Between the middle plate and the top deck of a drone, 22 mm apart, stand four posts, so 8,000 are made a year. An M3 screw from below, which also holds a motor arm, enters each post by 7.5 mm, and one from above enters by 5.5 mm; both are tightened to 0.6 N m, about 1,000 N of pull. Insulated motor leads pass close by, and the deck is taken off for repairs, so the threads must stand repeated use.

Threads that are used again and again in a light post point to a strong aluminium, 7075-T6, turned from bar and anodised.

The post is 6 mm across. Round an M3 thread that leaves π/4 × (6² − 3²) = 21 mm² of metal, and the screw's 1,000 N puts 47 MPa on it. Within the grooves of the knurl, 5.5 mm across, 17 mm² are left, which bear 60 MPa. Both are far below what this alloy bears. A thicker post would only take room from the leads.

Each end is tapped 9 mm deep, so the longer screw, at 7.5 mm, never bottoms before it clamps. The tapping drill goes 11.5 mm deep from each end; in 22 mm the two drillings meet, which lets chips and fluid out.

Both ends are tapped alike, so one drill and one tap do for both. A 0.3 mm chamfer takes off the outer edges that would mark the plates.

The post must be held while its screws are driven. About half of the 0.6 N m reaches it through the thread, and 0.3 N m at a radius of 3 mm is 100 N, too much for fingers on a smooth round post; when the deck comes off, such a post may turn with the upper screw and slacken the one that holds the arm. So it has a band of straight knurling from 1 to 6 mm below its top end, to be gripped with narrow plastic-jawed pliers whenever either screw is turned. The 30 grooves are 0.25 mm deep, and the crests between them stay within the post's 6 mm. The motor leads pass below that band, where the post stays smooth, so it is fitted with the band uppermost.

The model, in CadQuery:

```python
"""Short standoff."""

import cadquery as cq

SHORT_STANDOFF = 22
M3 = 3
STANDOFF_D, STANDOFF_CHAMFER = 6, 0.3
STANDOFF_THREAD, STANDOFF_CORE, M3_CORE = 9, 11.5, 2.5
STANDOFF_KNURL = (1, 6)  # from the top: a band to hold it by while its screws are driven; it is smooth where leads pass
KNURL_GROOVES, KNURL_DEPTH = 30, 0.25
length = SHORT_STANDOFF

post = (
    cq.Workplane("XY")
    .circle(STANDOFF_D / 2)
    .extrude(length)
    .edges("%CIRCLE")
    .chamfer(STANDOFF_CHAMFER)
)
for end in (">Z", "<Z"):
    post = post.faces(end).workplane().cboreHole(M3_CORE, M3, STANDOFF_THREAD, STANDOFF_CORE)

# the grooves of the straight knurl
grooves = (
    cq.Workplane("XY", origin=(0, 0, length - STANDOFF_KNURL[1]))
    .polarArray(STANDOFF_D / 2, 0, 360, KNURL_GROOVES)
    .polygon(4, 2 * KNURL_DEPTH)
    .extrude(STANDOFF_KNURL[1] - STANDOFF_KNURL[0])
)

result = post.cut(grooves)
```
